This is the upper housing of a toy robot's two-finger gripper, which meets the lower one in the plane of the motor's shaft, where 2 mm screws come up 0.1 mm ahead, 17.4 mm either side, and 18.9 mm ahead in the middle. All lengths run from the gearbox's front face on the shaft axis: the motor is 12 × 10 mm and 24 mm long; its worm ends at 14 mm with a 3.45 mm journal, 1.9 mm long, and pushes forward with 40 N; 2 mm pins, 20 mm long and centred on the joint, stand 8.5 mm ahead and 11.2 mm out for links 13.6 mm high in all, and 3.5 mm ahead and 22.2 mm out for links 12.6 mm high; both kinds rise to about 18 mm beyond the pins, swing out to 42° and must stop there. Behind, the forearm's 1.7 mm end wall, with its front at −3.5 mm, has an opening 16.6 × 14.8 mm; a camera hangs 24 mm above the axis, and 20,000 are made yearly.

The shell locates a motor, a worm and four pins, so I mould it in ABS with walls of 1.7 mm and all seats open at the joint.

A neck passes through the forearm's opening, and a collar 23 mm wide behind the end wall holds the gripper without screws. Ribs grip the motor and the gearbox's corners.

The worm's 40 N would push the gearbox's shaft out, so a cross rib 0.25 mm ahead of the worm takes the thrust. It holds the journal in a half bore of 3.6 mm, and a second rib carries the force on to the front screw. The journal ends at 15.9 mm and the bore runs on to 16.4 mm, so the journal's end is still 0.25 mm clear when the worm bears on the cross rib. With a bore that ended at 16 mm, it would rub on the 1.4 mm edge of the second rib after 0.1 mm, before the worm reached the cross rib. The lower housing's half still ends at 16 mm, and until it too runs on to 16.4 mm the journal rubs there first; I ask its designer to change it before the moulds are made.

The pins sit in bosses with 2.04 mm holes. The boss faces stand 6.95 mm above the joint for the inner links and 6.45 mm for the outer ones, which leaves both some play. The side ports let the links swing, and their rear edges lie at 42°, so they are the stop. Three bosses take the screws from below, so none shows on top. The roof reaches 18.2 mm at most and stays clear of the camera.

The part in FreeCAD (millimetres):

```python
"""Gripper top. The origin lies on the shaft axis, 89.5 mm behind the gearbox's front face; x ahead, y to the left, z up."""

import math
import FreeCAD as App
import Part
from FreeCAD import Vector

DRAFT, PIN_DRAFT = 0.8, 0.55  # degrees: on walls; on core pins and slim bosses
RIB, WEB = 1.2, 1.0  # the latter behind show faces
SMALL = 2.0
PILOT = 0.78
BOSS = 2.2
PIN_SEAT = 2.04
SIDES = (1, -1)


def tan(degrees):
    return math.tan(math.radians(degrees))


COARSE = 0.8
SHELL = 1.7
FORE_HIGH = 16
FORE_END = 86
GRIP_Z, GRIP_WORM_D = 18, 8
INNER_PIVOT = (98, (COARSE * GRIP_Z + GRIP_WORM_D) / 2)
OUTER_OFFSET = (-5, 11)
MOST_SPREAD = 42
GRIP_HALF, GRIP_SCREWS, NECK_FROM, NECK_HALF, NECK_HIGH = 12.2, [(89.6, 17.4), (89.6, -17.4), (108.4, 0)], 60, 8.2, 7.2
N20_AT = 89.5
N20_W = 12
N20_H = 10
DISC_AT, DISC_R, DISC_TOP = (90, 0), 12, 18.2


def polar(radius, degrees, about=(0, 0)):
    return about[0] + radius * math.cos(math.radians(degrees)), about[1] + radius * math.sin(math.radians(degrees))


def bearing(a, b):
    return math.degrees(math.atan2(b[1] - a[1], b[0] - a[0]))


def rect(x0, x1, y0, y1, radius=0):
    return [(x0, y0, radius), (x1, y0, radius), (x1, y1, radius), (x0, y1, radius)]


def outline(corners, inset=0.0, z=0.0):
    """A closed wire through corners (x, y) or (x, y, radius), moved inward by inset."""
    spots = [Vector(c[0], c[1], z) for c in corners]
    hand = math.copysign(1, sum(a.cross(b).z for a, b in zip(spots, spots[1:] + spots[:1])))
    bends = []
    for k, spot in enumerate(spots):
        come = (spot - spots[k - 1]).normalize()
        go = (spots[(k + 1) % len(spots)] - spot).normalize()
        turn = math.atan2(come.cross(go).z, come.dot(go))
        left = Vector(-come.y - go.y, come.x + go.x, 0).normalize() * (1 / math.cos(turn / 2))
        spot, radius = spot + left * (hand * inset), corners[k][2] if len(corners[k]) > 2 else 0
        if radius:
            radius = max(radius - inset * hand * math.copysign(1, turn), 0.2)
            reach = radius * abs(math.tan(turn / 2))
            bends.append([spot - come * reach, spot + left * math.copysign(radius * (1 - math.cos(turn / 2)), turn), spot + go * reach])
        else:
            bends.append([spot])
    edges = []
    for bend, following in zip(bends, bends[1:] + bends[:1]):
        if len(bend) > 1:
            edges.append(Part.Arc(*bend).toShape())
        if (bend[-1] - following[0]).Length > 1e-5:
            edges.append(Part.LineSegment(bend[-1], following[0]).toShape())
    return Part.Wire(edges)


def stack(corners, levels):
    """A ruled solid through one outline at several levels (z, inset)."""
    return Part.makeLoft([outline(corners, inset, z) for z, inset in levels], True, True)


def prism(corners, z0, z1, draft=DRAFT, inset=0.0):
    """The outline at z0, drawn out to z1 and narrowing on the way by the draft."""
    return stack(corners, [(z0, inset), (z1, inset + abs(z1 - z0) * tan(draft))])


def turned(profile, spot=(0, 0)):
    """A profile of corners (radius, z), revolved about the upright axis through spot, starting at its rear."""
    points = [Vector(spot[0] - r, spot[1], z) for r, z in profile]
    face = Part.Face(Part.makePolygon(points + points[:1]))
    return face.revolve(Vector(spot[0], spot[1], 0), Vector(0, 0, 1), 360)


def post(spot, root, tip, d, draft=DRAFT):
    """A round boss or core pin, d across at its tip and widening toward its root."""
    return turned([(0, root), (d / 2 + abs(tip - root) * tan(draft), root), (d / 2, tip), (0, tip)], spot)


def rib(a, b, root, tip, thick=RIB):
    """A drafted wall from a to b, as thick as given at its tip."""
    across = bearing(a, b) + 90
    corners = [polar(thick / 2, across, a), polar(-thick / 2, across, a), polar(-thick / 2, across, b), polar(thick / 2, across, b)]
    return prism(corners, tip, root, -0.6)


def blind(spot, mouth, floor, d, draft=PIN_DRAFT):
    """A cored hole with a lead-in, d across at its floor."""
    r, way = d / 2 + abs(floor - mouth) * tan(draft), math.copysign(1, floor - mouth)
    return turned([(0, mouth - way * 0.1), (r + 0.4, mouth - way * 0.1), (r, mouth + way * 0.3), (d / 2, floor), (0, floor)], spot)


def pilot(spot, mouth, floor, screw=SMALL):
    """The hole for a thread-forming screw, true to size where the screw grips."""
    return blind(spot, mouth, floor, PILOT * screw - 2 * (abs(floor - mouth) - 1.5 * screw) * tan(PIN_DRAFT))


def within(shapes, limit):
    """The shapes, trimmed to the limit."""
    return [solid for shape in shapes for solid in shape.common(limit).Solids]


OUTER_PIVOT = (INNER_PIVOT[0] + OUTER_OFFSET[0], INNER_PIVOT[1] + OUTER_OFFSET[1])
GRIP_WORM_END = 14
GRIP_NOSE = 110
HUB_HIGH = 6.3
EAR_OUT = 9
OUTER_W = 4.3
PIVOT_PIN_L = 20
PRONG_OUT = 6.6
FORK_GIVE = 0.2


def sideways(spots):
    return [(x, side * y) for x, y in spots for side in SIDES]


def mirrored(half):
    """Corners of the half at +y, completed by their mirror image."""
    return half + [(x, -y, *rest) for x, y, *rest in reversed(half)]


def grip_hull(inset):
    """Wings, tongue and disc, each chamfered along its top; tongue and disc are lower toward the front."""
    start = FORE_END + 0.15

    def tier(plan, high, edge):
        return stack(plan, [(0, inset), (high - edge - inset / 2, inset + 0.3), (high - inset, inset / 2 + 0.3 + edge)])

    wings = tier(mirrored([(start - 9, 25, 2), (90, 28.8, 3), (97, 28, 4), (109.5, 20.5, 3), (107.5, 9, 3), (GRIP_NOSE + 2, 5, 3)]), GRIP_HALF, 1.1)
    tongue = tier(mirrored([(start - 9, 18.8), (107, 18, 17)]), FORE_HIGH - 0.6, 2)
    disc = tier(mirrored([(start - 9, DISC_R + 0.3), (DISC_AT[0] + DISC_R, DISC_R, DISC_R - 0.5)]), DISC_TOP, 1.4)
    profile = [(start + inset, 0), (start + inset + 0.5, 20), (90, DISC_TOP + 0.3 - inset), (116, GRIP_HALF + 0.4 - inset), (116, 0)]
    points = [Vector(x, -40, z) for x, z in profile]
    slope = Part.Face(Part.makePolygon(points + points[:1])).extrude(Vector(0, 80, 0))
    neck = prism(rect(NECK_FROM, 92, -NECK_HALF, NECK_HALF, 2), 0, NECK_HIGH - inset, DRAFT, inset)
    return wings.fuse([tongue, disc]).common(slope).fuse(neck)


def link_ports():
    """Where the links leave the housing; the rear edge stops the outer link when the fingers are open."""
    heel = polar(OUTER_W / 2 + 0.02, MOST_SPREAD + 90, OUTER_PIVOT)
    port = prism([polar(17, MOST_SPREAD, heel), heel, (FORE_END + 2.8, 20), (104, 5.2), (120, 5.2), (120, 35)], -1, EAR_OUT + 0.3)
    return [port, port.mirror(Vector(0, 0, 0), Vector(0, 1, 0))]


def lead_notch():
    return prism(rect(NECK_FROM - 2, NECK_FROM + 3, -5, 5), -1, 1.6)


pivots = [(spot, high + 0.15) for pivot, high in ((INNER_PIVOT, PRONG_OUT + FORK_GIVE), (OUTER_PIVOT, HUB_HIGH)) for spot in sideways([pivot])]
worm_end = N20_AT + GRIP_WORM_END

half = grip_hull(0).fuse(prism(rect(FORE_END - SHELL - 1.6, FORE_END - SHELL - 0.15, -11.5, 11.5), 0, NECK_HIGH - 0.05)).removeSplitter()  # with the collar that the forearm traps
half = half.cut([grip_hull(SHELL), *link_ports(), lead_notch()])

inner = [post(spot, 17, face, 4.6) for spot, face in pivots]
inner += [post(spot, 17, 0, BOSS * SMALL - 0.2, PIN_DRAFT) for spot in GRIP_SCREWS]
inner += [rib((x, -w), (x, w), 18, 0) for x, w in ((N20_AT + 0.65, 3.5), (N20_AT - 14, 7.5), (N20_AT - 24.75, 7.5), (worm_end + 0.85, 4.6))]
inner += [rib((FORE_END + 1, y), (N20_AT - 0.3, y), 18, 0, 1.8) for y in (-N20_W / 2 - 0.3, N20_W / 2 + 0.3)]  # hold the corners of the gearbox
inner += [rib((worm_end + 0.85, 0), GRIP_SCREWS[2], 18, 0, 1.4)]  # carries the worm's thrust to the front screw and wall
inner += [rib((FORE_END, y), (x, y), 17, 0, WEB) for x, y in GRIP_SCREWS[:2]]
half = half.fuse(within(inner, grip_hull(0.8))).removeSplitter()

half = half.cut(prism(rect(N20_AT - 24.02, N20_AT + 0.02, -N20_W / 2 - 0.08, N20_W / 2 + 0.08), 0, N20_H / 2 + 0.02, 0.55))
half = half.cut([Part.makeCylinder(d / 2, x1 - x0, Vector(x1, 0, 0), Vector(-1, 0, 0)) for x0, x1, d in ((N20_AT - 1, N20_AT + 2, 4.3), (worm_end - 0.5, worm_end + 2.4, 3.6))])  # the latter runs on past the journal, so that the worm meets its cross rib first
half = half.cut(prism(rect(N20_AT - 27, N20_AT - 23, -4.7, 4.7), -1, 2.8))  # past the terminals
half = half.cut([blind(spot, face, PIVOT_PIN_L / 2 + 0.1, PIN_SEAT) for spot, face in pivots] + [post(spot, PRONG_OUT, GRIP_HALF + 0.4, 1.5) for spot in sideways([INNER_PIVOT])])
half = half.cut([pilot(spot, 0, GRIP_HALF - 1.5) for spot in GRIP_SCREWS])

grooves = []
for x in (91, 94, 97):
    floor = DISC_TOP - 0.4 - 0.227 * (x - 91)
    grooves.append(Part.makeBox(0.9, 30, 20 - floor, Vector(x - 0.45, -15, floor)))
half = half.cut(grooves)

result = half.removeSplitter()
Part.show(result)
```
